In the slip clutch of a small antenna tracker, this plate passes a spring's force to a friction lining and turns with the shaft, so that the slipping gear wheel cannot drag the clamping nut round. All sizes are about the shaft's axis. The lining below is 30 mm outside and 20.2 inside. The disc spring above, 31.7 x 20.4 mm, presses with 80 N at its outer rim. The shaft is 20 mm across, threaded, with two flats 18.6 mm apart. Slipping puts 0.3 N m on the plate. Pinion teeth pass 16.5 mm from the axis, just under the plate's level. It runs dry, inside a closed base; 500 a year.

A flat piece with one shaped hole is a laser job, and at this volume it needs no press tool. I cut it from 1 mm cold-rolled 304 and tumble it, because a burr would bite the lining.

The outside is 32 mm: enough to carry the spring's 31.7 mm rim and cover the lining, and 0.5 mm short of the pinion's teeth.

The hole is a 20.2 mm circle cut off by two flats 18.8 mm apart. That leaves 0.1 mm a side on the shaft, so the plate slides freely and follows the lining as it wears. The 0.3 N m reaches the shaft's flats as a couple about 7 mm wide, or some 40 N at each.

The model, in CadQuery:

```python
"""Pressure plate. Keyed on the spindle's flats, it keeps the slipping wheel from turning the nut."""

import cadquery as cq

SEAT_D = 20
FLATS = 18.6
CLUTCH_PLAY = 0.2
PRESSURE_D, SHEET_T = 32, 1

seat = (
    cq.Workplane("XY")
    .circle((SEAT_D + CLUTCH_PLAY) / 2)
    .extrude(SHEET_T)
    .intersect(
        cq.Workplane("XY").rect(FLATS + CLUTCH_PLAY, PRESSURE_D).extrude(SHEET_T)
    )
)

plate = cq.Workplane("XY").circle(PRESSURE_D / 2).extrude(SHEET_T).cut(seat)

result = plate
```
